Under a filter block, 48 drains must run into one chamber held at 0.7 bar of vacuum. Positions are from the centre of the block's underside.
- Drain mouths: 8 mm, 4 x 12 at 25.4 mm pitch. The block is 127 mm wide.
- Block threads: M4 at x ±56, y ±47 and ±141.
- Sponge gasket: 103 x 305 outside, 88 x 292 inside, 1.5 thick, to be squeezed by a third.
- Two hose fittings, G1/4 with 9 mm of thread, from below at (36, ±101).
- A 3 mm gauge pipe, bonded in, at (25.4, -127).
- One rinse brings 240 mL of saline, which should fit inside. The operator wants to see it.
- Posts at both ends leave 313 mm of length.
- 60 a year.

The liquid must be seen, so the chamber is a tray milled from clear cast acrylic.

Its sump is 88 x 292 mm, which clears the field of drain mouths, 84 x 287. At 12 mm deep it holds 308 mL, more than one rinse. The floor below is 11 mm thick. That gives the fittings' 9 mm threads their full length, and holds bending under 0.7 bar, over the 104 mm between the rims, to 0.75 x 0.07 x (104/11)² = 4.7 MPa.

The gasket lies in a seat 1 mm deep. When the rim meets the block, the 1.5 mm sponge is squeezed by exactly a third, however hard the screws are pulled. They pass outside the seat, so they need no seals. Vacuum presses the tray up with 0.07 x 88 x 292 = 1800 N and helps the joint. The tray is 312 mm long and just passes between the posts.

The model, in CadQuery:

```python
"""Collection manifold. The origin is the centre of the tray's underside; its rim meets the block's underside at z = 23."""

import cadquery as cq

PIPE = 13.157
CLEAR = {2: 2.4, 3: 3.4, 4: 4.5, 5: 5.5}
BOND = 0.05
BLOCK_W = 127
STATION = 25.4
TRAY_L, TRAY_T = 312, 23
SUMP_W, SUMP_L, SUMP_H, SUMP_R = 88, 292, 12, 7
GASKET_W = 103
GASKET_L = 305
GASKET_SEAT = 1
GASKET_PLAY = 0.5
TRAY_SCREW_PITCH = (112, 94)
TRAY_OUTLETS, TRAY_TAPPING = [(36, -101), (36, 101)], (STATION, -5 * STATION)  # the gauge's tapping lies midway between four drains
JET_D = 3

sump = cq.Sketch().rect(SUMP_W, SUMP_L).vertices().fillet(SUMP_R)
gasket = (
    cq.Sketch()
    .rect(GASKET_W + 2 * GASKET_PLAY, GASKET_L + 2 * GASKET_PLAY)
    .vertices()
    .fillet(SUMP_R)
)

tray = (
    cq.Workplane("XY")
    .box(BLOCK_W, TRAY_L, TRAY_T, centered=(True, True, False))
    .faces(">Z")
    .workplane(origin=(0, 0, TRAY_T))
    .placeSketch(sump)
    .cutBlind(-SUMP_H)
    .faces(">Z")
    .workplane(origin=(0, 0, TRAY_T))
    .placeSketch(gasket)
    .cutBlind(-GASKET_SEAT)
    .faces(">Z")
    .workplane(origin=(0, 0, TRAY_T))
    .rarray(*TRAY_SCREW_PITCH, 2, 4)
    .hole(CLEAR[4])
    .pushPoints(TRAY_OUTLETS)
    .hole(PIPE)
    .pushPoints([TRAY_TAPPING])
    .hole(JET_D + BOND)
)

result = tray
```
